400,000 a year of a small link that pulls a toy grabber's jaw shut. It joins a 3 mm rivet in a slider to a 5.4 mm plastic crank pin on the jaw, with parallel axes 13 mm apart. It must turn freely on both, through about 32° at the rivet and 73° at the pin.

Put the origin at the rivet, with x toward the pin. Two links share a 3.5 mm wide slot, face to face, so each has 1.75 mm. The slot's floor is 3.4 mm behind the rivet's centre. With the jaw open, a round boss 8.8 mm across comes close on one side: its surface is 2.9 mm from the line of centres, at x = 3.5. The same link serves both jaws. Around the pin there is room for a radius of 5.2 mm.

The pull is 170 N in a child's hardest squeeze, and 340 N if only one jaw is held. The plastic pin yields at about 42 MPa, so give it all the bearing you can. It lives inside a dry housing.

At this number a flat link from strip is the natural choice: DC01, pierced and blanked in one progressive tool, then tumbled and zinc plated so that it doesn't scrape the plastic pin.

The strip is 1.5 mm thick. Two links take 3.0 of the slot's 3.5 mm, and the pin gets 5.4 × 1.5 = 8.1 mm² of bearing. That is 21 MPa at 170 N but 42 MPa at 340 N, where the pin has no margin.

The holes are 3.2 and 5.6 mm, each 0.2 mm free. The eyes are 6.2 and 8.6 mm wide, so each leaves 3.0 × 1.5 = 4.5 mm² of steel; 340 N gives 76 MPa there.

A strip as wide as the small eye would touch the boss, since 3.1 mm is more than 2.9 mm. The waist is therefore 2.2 mm to each side, and the link clears the boss by at least 0.4 mm. Both edges are alike, so the link fits either side up.

The model, in CadQuery:

```python
"""Link."""

import cadquery as cq

RIVET_HOLE = 3.2
CRANK_HOLE = 5.6
LINK_LONG = 13
LINK_THICK = 1.5
SMALL_EYE, LARGE_EYE, WAIST = 3.1, 4.3, 2.2  # half widths; the waist passes the hub's boss
LINK_SIDE = [(-SMALL_EYE, SMALL_EYE, 3), (1, SMALL_EYE, 3), (2.9, WAIST, 2), (8.3, WAIST, 2), (11.3, LARGE_EYE, 4), (LINK_LONG + LARGE_EYE, LARGE_EYE, 4.2)]


def outline(corners):
    """A polygon through corners (x, y, radius)."""
    points = [(x, y) for x, y, radius in corners]
    sketch = cq.Sketch().polygon(points + points[:1])
    for x, y, radius in corners:
        if radius:
            sketch.reset().vertices(cq.selectors.NearestToPointSelector((x, y, 0))).fillet(radius)
    return sketch.reset()


def both_sides(half):
    """The outline that is symmetric about x, from its corners on one side."""
    return outline([(x, -y, r) for x, y, r in half if y] + half[::-1])


link = (
    cq.Workplane("XY")
    .placeSketch(both_sides(LINK_SIDE))
    .extrude(LINK_THICK)
    .faces(">Z")
    .workplane(origin=(0, 0, 0))
    .hole(RIVET_HOLE)
    .pushPoints([(LINK_LONG, 0)])
    .hole(CRANK_HOLE)
)

result = link
```
